- A crane lifts an oil mist collector of up to 1,400 kg by four ears at its upper corners. Each ear is part of a 3 mm wall; this part reinforces one on the door side.
- Datum: the ear's 42 mm eye, which must stay open.
- The ear reaches 58 mm to either side of the eye and 45 mm above it. Its upper corners are cut off at 45 degrees, 38 mm each way.
- The ear rises from a roof that slopes at 45 degrees: 66 mm below the eye at the ear's inner edge, 182 mm below at its outer edge.
- With a four-leg sling, two legs may carry everything: 1,400 x 9.81 / 2 = 6.9 kN upward.
- The hook hangs at least 2 m above. With the hook taken midway between the ears, each leg leans 0.36 m across the wall and 1.14 m along it. That adds 6.9 x 0.36 / 2 = 1.2 kN sideways and 6.9 x 1.14 / 2 = 3.9 kN along the wall.
- Indoors, 160 a year.

The sideways pull decides the thickness. At the foot of the ear's inner edge, 66 mm below the eye's middle, it bends a section 116 mm wide. The sling bears on the eye's upper edge, 21 mm above the middle, so the lever is 87 mm. The 3 mm wall alone would see 1,240 x 87 / 174 = 620 N/mm², over two and a half times the yield of S235. With a 5 mm plate welded on, the 8 mm together see about 87 N/mm². In the wall's plane the pull passes through the eye's middle: its part along the wall adds 3,900 x 66 / 17,900 = 14, and the upward load 6,900 / 928 = 7.

The plate covers the whole ear and follows its outline. It can then be welded all round, so that both layers bend as one, and also along the sloping roof, which takes part of the pull.

Above the 42 mm eye 24 mm of metal remain. The upward load shears it on two sides: 6,900 / (2 x 24 x 8) = 18 N/mm².

The blank is laser cut, with its eye at the same size as the wall's. It needs no folding, and is painted with the welded chamber, which also closes the joint between the layers.

CAD program (CadQuery, mm):

```python
"""Lifting lug. Doubles a wall's ear; the hole is its origin."""

import cadquery as cq

PLATE = 5
BAY_W = 800
LENGTH = 3 * BAY_W
END = LENGTH / 2
SUMP_TOP, BAY_H, SHOULDER_Z, ROOF_Z = 1056, 908, 2478, 2712
JOINT_GAP = 4
BAY_Z = SUMP_TOP + JOINT_GAP
PLENUM_Z = BAY_Z + BAY_H + JOINT_GAP
PLENUM_H, SHOULDER = ROOF_Z - PLENUM_Z, ROOF_Z - SHOULDER_Z
EAVE = PLENUM_H - SHOULDER
LUG_W, LUG_TOP, LUG_CORNER, LUG_HOLE, LUG_HOLE_Z = 116, 733, 38, 42, 688

LUG = [
    (END, EAVE),
    (END, LUG_TOP - LUG_CORNER),
    (END - LUG_CORNER, LUG_TOP),
    (END - LUG_W + LUG_CORNER, LUG_TOP),
    (END - LUG_W, LUG_TOP - LUG_CORNER),
    (END - LUG_W, EAVE + LUG_W),
]
LUG_X = END - LUG_W / 2

lug = (
    cq.Workplane("XY")
    .polyline([(u - LUG_X, v - LUG_HOLE_Z) for u, v in LUG])
    .close()
    .extrude(PLATE)
    .faces(">Z")
    .workplane(origin=(0, 0, 0))
    .hole(LUG_HOLE)
)

result = lug
```
